The palm rests on this rear half of a 194 g electronic pipette's housing, made 10,000 times a year. Measured from the bench and rearward from the thumb button's upright axis, it joins a front shell along the body's widest line (0 to 9 mm back), where a 0.95 mm lip stands 1.05 mm under the surface and reaches 1.1 mm past the seam; it tucks under a deck at 138.2 mm, laps over the lip of a base at 10 to 28 mm, which stands 1.2 mm under the surface and reaches 1.4 mm past the seam, and lands on lugs with 1.7 mm holes on the centreline, 20 mm back at 133.5 mm high and 34 mm back at 24.5 mm. It also presses a 12 x 8 x 2 mm foam pad, which lies 31.6 mm high on a battery 17.8 to 25.8 mm back, down to 1.35 mm; drips and ethanol must run off outside, though the housing vents through this cover.

Two lugs, a lip and a foam pad fix the inside of this cover, and the palm its outside. It is injection moulded in PC-ABS with 2 mm walls, and drawn rearward, which the seam on the widest line allows.

The front edge is rebated under an outer skin of 0.95 mm, which leaves 0.1 mm to the shell's lip. The lip lines up the long edges, so two screws on the centreline are enough. Each passes a 7.2 mm boss that stands on its lug; the head sits 1.8 mm behind the lug's face, sunk in a tapered hole.

A 12 mm wide shelf, its underside at 32.95 mm, presses the foam to 1.35 mm. Its front edge rises 0.8 mm over 1.6 mm, so that it rides up on the foam as the cover goes on, and a rib stiffens it.

Eight nubs, 0.4 mm proud, give the palm grip. The heel has two level slits for venting, 1.6 to 1.7 mm wide where they come out, seen from behind. They lie 15 mm above the bench, where the heel overhangs, so each slit's upper edge stands over 0.5 mm out past its lower one, and drips fall clear of its floor. On the heel's upper side, 31.5 to 35 mm high, which slopes only about 40° from level, floors that fall outward by a mere 0.6° would let water and ethanol creep in beside the battery. The heel's skin lies 42 to 47 mm back at the slits, so their cut reaches 50 mm.

The model, in FreeCAD:

```python
"""Rear cover."""

import FreeCAD as App
import Part
from FreeCAD import Vector
from math import cos, radians, sin, tan

UP = Vector(0, 0, 1)
REAR = Vector(1, 0, 0)
WALL, SEAM, DRAFT = 2, 0.2, 0.6
CLEAR = 2.4
HEAD = 4.6
NOSE_X, NOSE_Z, NOSE_R, SLOPE = -47, 110.7, 10.5, 21
NOZZLE = App.Placement(Vector(NOSE_X, 0, NOSE_Z), App.Rotation(Vector(0, 1, 0), -SLOPE))  # x runs back along the nozzle
CHIN, BROW = (NOZZLE.multVec(Vector(0, 0, r)) for r in (-NOSE_R, NOSE_R))
ROWS = [  # from the floor, up the grip and round into the nose: front x z, widest x z, half width, rear x z, fullness front and rear
    (-35, 0, 6.5, 0, 25, 32, 0, 0.4, 0.85),
    (-38, 8, 6, 8, 27, 40, 8, 0.4, 0.85),
    (-40.5, 15, 4.5, 15, 28, 51, 15, 0.39, 0.82),
    (-41, 22, 2, 22, 28.5, 48.5, 22, 0.39, 0.74),
    (-40.5, 29, 0, 29, 28.5, 44, 29, 0.39, 0.66),
    (-39.5, 35, 0, 35, 28, 33.5, 35, 0.41, 0.59),
    (-38.5, 42, 1, 42, 24.5, 24, 42, 0.47, 0.55),
    (-35.5, 50, 3, 50, 21, 22.5, 50, 0.53, 0.55),
    (-31.5, 60, 5, 60, 19.5, 23.5, 60, 0.55, 0.55),
    (-24.5, 70, 6.5, 71, 18.5, 25, 71, 0.55, 0.55),
    (-22, 80, 8, 83, 18, 26, 83, 0.55, 0.55),
    (-22.5, 88.5, 9, 96, 18, 27, 96, 0.55, 0.55),
    (-24, 95.5, 8.5, 108, 18, 27.5, 109, 0.58, 0.55),
    (-25.5, 99.5, 7.5, 118, 17.7, 28, 122, 0.62, 0.55),
    (-27, 100.5, 6.5, 124, 17.5, 28.5, 134, 0.65, 0.6),
    (-28.2, 100.6, 5, 127.5, 17.3, 29, 141.5, 0.66, 0.62),
    (-29.4, 100.7, 2.5, 129, 17.1, 18.5, 144, 0.65, 0.63),
    (-30.6, 100.7, -1, 128.5, 16.8, 9, 149, 0.64, 0.62),
    (-31.8, 100.7, -5, 127, 16.5, -0.5, 146, 0.63, 0.62),
    (-33.2, 100.7, -11, 124.5, 16, -12.5, 150, 0.61, 0.59),
    (-35.5, 100.7, -20, 121, 15, -24, 137, 0.59, 0.58),
    (-39, 100.8, -33, 116, 13, -38, 130.5, 0.57, 0.56),
    (CHIN.x, CHIN.z, NOSE_X, NOSE_Z, NOSE_R, BROW.x, BROW.z, 0.55, 0.55)]
BASE_SEAM = [(-30, 70), (-26, 70), (-24.5, 67), (-23.5, 57), (-22.3, 47), (-19.5, 39.5), (-14, 34.8), (-6.5, 31.7), (0.5, 28), (7, 22), (17, 13.5), (28, 9.8), (39, 10.8), (54, 12)]
REAR_SEAM = [(0, 20), (0.3, 36), (2.8, 48), (5.5, 63), (7.7, 79), (8.8, 95), (8.6, 110), (6.8, 124), (3.5, 138), (2, 143)]
BASE_DRAW = 40  # the base leaves its mould, and goes on, at this angle from upright
DRAW = Vector(sin(radians(BASE_DRAW)), 0, cos(radians(BASE_DRAW)))
LIP, LIP_IN, REBATE_IN, LIP_Z = 1.1, 1.05, 0.95, (32, 136)  # step joint of shell and cover
BASE_LIP = 1.4
BASE_LIP_IN = 1.2
BASE_LIP_TO = Vector(26, 0, 10)
NUBS = (7.3, 9.5, 11.4, 13)  # rows at which the rear cover has grip nubs
VENT = [(19.5, 15), (13, 15)]  # y z of the slits in the heel, under its overhang, which sheds drips
DECK_Z = 138.2
DECK_TOP = 140
BATTERY = (8, 32, 20)
BATTERY_AT = Vector(21.8, 0, 11.6)
CUSHION = (8, 12, 2)
CUSHION_GAP = 1.35
COVER_SCREWS = [(20, 133.5), (34, 24.5)]  # x z


def row(u):
    """The rows blended smoothly; u counts rows."""
    rows = [[2 * a - b for a, b in zip(ROWS[0], ROWS[1])], *ROWS, [2 * a - b for a, b in zip(ROWS[-1], ROWS[-2])]]
    i = max(0, min(int(u), len(ROWS) - 2))
    t = u - i
    shares = ((1 - t) ** 3, 3 * t**3 - 6 * t * t + 4, -3 * t**3 + 3 * t * t + 3 * t + 1, t**3)
    return [sum(s * v for s, v in zip(shares, column)) / 6 for column in zip(*rows[i:i + 4])]


def spot(u, v):
    """A point of the body's right side; v runs from -1 at the front through 0 at the widest line to 1 at the rear."""
    fx, fz, mx, mz, half, rx, rz, front, rear = row(u)
    x, z, full = (fx, fz, front) if v < 0 else (rx, rz, rear)
    t = 1 - abs(v)
    b = ((1 - t) ** 3, 3 * t * (1 - t) ** 2, 3 * t * t * (1 - t), t**3)
    out = b[0] + b[1] + b[2] * full
    return Vector(mx + (x - mx) * out, half * (b[1] * (0.55 + full) / 2 + b[2] + b[3]), mz + (z - mz) * out)


def under(u, v, depth):
    """The point that lies depth under the skin; the floor and the nose stay flat."""
    inward = (spot(u, v + 1e-4) - spot(u, v - 1e-4)).cross(spot(u + 1e-4, v) - spot(u - 1e-4, v))
    inward.normalize()
    end = {0: UP, len(ROWS) - 1: NOZZLE.Rotation.multVec(REAR)}.get(u, Vector())
    inward = inward - end * inward.dot(end)
    p = spot(u, v) + inward * (depth / inward.Length**2)
    return Vector(p.x, p.y if abs(v) < 1 else 0, p.z)


def skin(depth=0):
    """The whole body, or the body less a skin of that depth."""
    points = [[under(i / 4, j / 16, depth) for j in range(-16, 17)] for i in range(4 * len(ROWS) - 3)]
    surface = Part.BSplineSurface()
    surface.approximate(Points=points, DegMin=3, DegMax=3, Continuity=2, Tolerance=0.03, ParamType="ChordLength")
    side = surface.toShape()
    middle = (Vector(0, 0, 0), Vector(0, 1, 0))
    ends = [Part.Face(Part.Wire([edge, edge.mirror(*middle)])) for edge in side.Edges if edge.CenterOfMass.y > 1]
    shell = Part.Compound([side, side.mirror(*middle), *ends])
    shell.sewShape()
    return Part.Solid(shell.Shells[0])


def spline(points):
    curve = Part.BSplineCurve()
    curve.interpolate(points)
    return curve.toShape()


def across(curve, corners, shift=(0, 0)):
    """A region of the side view, bounded by a seam and some far corners, drawn through the whole width."""
    seam = [Vector(x + shift[0], -80, z + shift[1]) for x, z in curve]
    far = [Vector(x + shift[0], -80, z + shift[1]) for x, z in corners]
    outline = Part.Wire([spline(seam), *Part.makePolygon([seam[-1], *far, seam[0]]).Edges])
    return Part.Face(outline).extrude(Vector(0, 160, 0))


def base_side(grow=0):
    return across(BASE_SEAM, [(99, 30), (99, -60), (-99, -60), (-99, 70)], (grow, grow))


def rear_side(shift=0):
    return across(REAR_SEAM, [(2, 199), (99, 199), (99, -60), (0, -60)], (shift, 0))


def beyond(at, way):
    """All that lies beyond the plane through a point, on the side that way points to."""
    return Part.makeCylinder(300, 300, at, way)


def base_rebate():
    """What lies deeper than the base's lip under the skin at the base's seam, carried along the base's draw."""
    seam = spline([Vector(x, -40, z) for x, z in BASE_SEAM]).extrude(Vector(0, 80, 0))
    plug = skin(BASE_LIP_IN - 0.1).common(seam).Faces[0].extrude(DRAW * (BASE_LIP + SEAM))
    way = DRAW.cross(Vector(0, 1, 0))
    return plug.common(beyond(BASE_LIP_TO - way * SEAM, way))


def pin(at, way, d, length, draft=DRAFT):
    """A round boss or hole, d across at its start; it narrows by the draft, or widens if that is negative."""
    if draft:
        return Part.makeCone(d / 2, d / 2 - length * tan(radians(draft)), length, at, way)
    return Part.makeCylinder(d / 2, length, at, way)


HEEL = App.Placement(Vector(39, 0, 12.2), App.Rotation(Vector(0, 1, 0), -7))


def slit(x, r):
    """The outline of a slit in the heel, r from its middle line."""
    a, b = (Vector(x, y, z) for y, z in VENT)
    along = (b - a).normalize() * r
    side = along.cross(REAR)
    return Part.Wire([
        Part.LineSegment(a + side, b + side).toShape(),
        Part.Arc(b + side, b + along, b - side).toShape(),
        Part.LineSegment(b - side, a - side).toShape(),
        Part.Arc(a - side, a - along, a + side).toShape()])


def vents():
    vent = Part.makeLoft([slit(14, 0.5), slit(14 + 36, 0.5 + 36 * tan(radians(DRAFT)))], True, True)
    return [vent, vent.mirror(Vector(0, 0, 0), Vector(0, 1, 0))]


def shelf(at, grow):
    """The outline of the battery's shelf and its rib."""
    wide, thin = CUSHION[1] / 2 + grow, 1.4 / 2 + grow
    low, top, high = -grow, 1.8 + grow, 10 + grow
    corners = [(-wide, low), (wide, low), (wide, top), (thin, top), (thin, high), (-thin, high), (-thin, top), (-wide, top), (-wide, low)]
    return Part.makePolygon([at + Vector(0, y, z) for y, z in corners])


# a shelf with a lead-in, and its rib, hold the battery down by its cushion
edge = BATTERY_AT + Vector(-BATTERY[0] / 2, 0, BATTERY[2] + CUSHION_GAP)
bosses = Part.makeLoft([shelf(edge, 0), shelf(edge + REAR * 22, 22 * tan(radians(DRAFT)))], True, True)
bosses = bosses.common(beyond(edge + Vector(0, 0, 0.8), Vector(1, 0, 2)))
bosses = bosses.fuse([pin(Vector(x, 0, z), REAR, HEAD + 2.6, 18, -DRAFT) for x, z in COVER_SCREWS])
bosses = bosses.common(skin(LIP_IN))

cover = skin().common(rear_side(SEAM))
cover = cover.cut(base_side(SEAM))
cover = cover.cut(base_rebate())
slab = Part.makeBox(300, 300, DECK_TOP - LIP_Z[0] + 0.5, Vector(-150, -150, LIP_Z[0] - 0.5))
rebate = rear_side(-1).cut(rear_side(LIP + SEAM)).common(slab)
cover = cover.cut(skin(REBATE_IN).common(rebate))
nubs = []
for p in (under(u, 0.5, 4.6) for u in NUBS):
    nubs += [Part.makeSphere(5, p), Part.makeSphere(5, Vector(p.x, -p.y, p.z))]
cover = cover.fuse(nubs)
room = skin(WALL)
cover = cover.cut(room)
heel = Part.makePlane(120, 120, Vector(-60, -60, 0)).transformed(HEEL.toMatrix())
cover = cover.cut(room.common(heel).Faces[0].extrude(UP * -3))  # no feather edge inside the heel
cover = cover.fuse(bosses).removeSplitter()
cover = cover.common(beyond(Vector(3.5, 0, DECK_Z - 0.05), Vector(-sin(radians(DRAFT)), 0, -cos(radians(DRAFT)))))
for x, z in COVER_SCREWS:
    cover = cover.cut([pin(Vector(x, 0, z), REAR, CLEAR, 3, 0), pin(Vector(x + 1.8, 0, z), REAR, HEAD, 16, -DRAFT)])
cover = cover.cut(vents())

result = cover
Part.show(result)
```
